Two 120 mm fans, in a wall at y 100, cool two power stages behind them. If one fan stops, the other must serve both stages, so the space behind the fans must be closed except where the fins begin.

Datum: x from the case centre, y from the front of the grilles, z from the underside. The case is 428.2 wide inside, from z 1.2 to the lid at 128.8.

The fins start at y 132. They fill x 47 to either side of −103 and +103, from z 14 to 122. Four heat sinks, about 1 kg each, end at the same plane. They have M4 threads at x ±51.5 and ±154.5, z 44 and 109, and must be held and earthed here. A cable bushing for a 14 mm hole, in sheet up to 1.5 thick, goes at x 0, z 65. Yearly need: 2,000.

One wall can be duct, support and earth path, if it is conductive and lies flat on the sinks. I choose 1.21 mm galvanised steel, punched, bent, welded into the chassis and coated with it. It suits the bushing's 1.5 limit.

The rear face is at y 132, against the sinks. Four flanges, 16 wide, turn forward into the air room, away from the stages. The top one lies under the lid and closes that edge. The 3.5 corner reliefs leak a little air.

Each window is 92 × 104, from z 16 to 120, almost the whole fin area. It cannot be wider: the screw centres are 5.5 from its edges, and 4.5 holes leave webs of 3.25.

Eight M4 screws hold the sinks, two each. Serrated heads cut through the coat to make the earth contact. The bushing's hole is 14.2.

The part in CadQuery (millimetres):

```python
"""Baffle. Closes the room behind the fans but for the sinks' fins, so that either fan feeds both stages; it carries and earths the sinks."""

import cadquery as cq

W = 433
H = 130
T, R, FLANGE, NOTCH = 1.21, 1.2, 16, 3.5  # 18 gauge steel, bend radius, flange, corner relief
IN = W / 2 - 2 * T
TOP = H - T
MID = H / 2
CLEAR = {3: 3.4, 4: 4.5}
LANE_X = 103
CABLE_HOLE = 14
STANDOFF = 12
POWER_FR4 = 2
POWER_BOARD_Y = 285
SINK_L = 160
SINK_BASE = 9
SINK_X = 56
SINK_Y = -73
SINK_END_Z = (30, 95)
BAFFLE_Y = POWER_BOARD_Y + SINK_Y - SINK_L / 2
BAFFLE_WINDOW = (92, 104)

sink_screw_x = SINK_X - SINK_BASE / 2  # from the middle of a power board
baffle_screws = [
    (lane * LANE_X + s * sink_screw_x, STANDOFF + POWER_FR4 + z)
    for lane in (-1, 1)
    for s in (-1, 1)
    for z in SINK_END_Z
]
window_z = STANDOFF + POWER_FR4 + 2 + BAFFLE_WINDOW[1] / 2


def block(x, z, y, axis, r):
    """A block with its rear face at y, whose rear edges along the axis are rounded."""
    return (
        cq.Workplane("XY", origin=(0, y - FLANGE / 2, MID))
        .box(x, FLANGE, z)
        .edges(f"|{axis} and >Y")
        .fillet(r)
    )


# The wall with its side flanges
height = TOP - T
side_height = height - 2 * NOTCH
sides = block(2 * IN, side_height, BAFFLE_Y, "Z", R + T).cut(
    block(2 * (IN - T), side_height, BAFFLE_Y - T, "Z", R)
)

# The wall with its floor flange and its lip under the lid
floor_width = 2 * (IN - NOTCH)
floor_and_lip = block(floor_width, height, BAFFLE_Y, "X", R + T).cut(
    block(floor_width, height - 2 * T, BAFFLE_Y - T, "X", R)
)

wall = sides.union(floor_and_lip)

# Windows for the fins, the cable hole and the sinks' screws
face = cq.Workplane("XZ", origin=(0, BAFFLE_Y, 0))
windows = (
    face.pushPoints([(s * LANE_X, window_z) for s in (-1, 1)])
    .rect(*BAFFLE_WINDOW)
    .extrude(3 * T, both=True)
)
cable_hole = face.center(0, MID).circle((CABLE_HOLE + 0.2) / 2).extrude(3 * T, both=True)
screw_holes = face.pushPoints(baffle_screws).circle(CLEAR[4] / 2).extrude(3 * T, both=True)

result = wall.cut(windows).cut(cable_hole).cut(screw_holes)
```
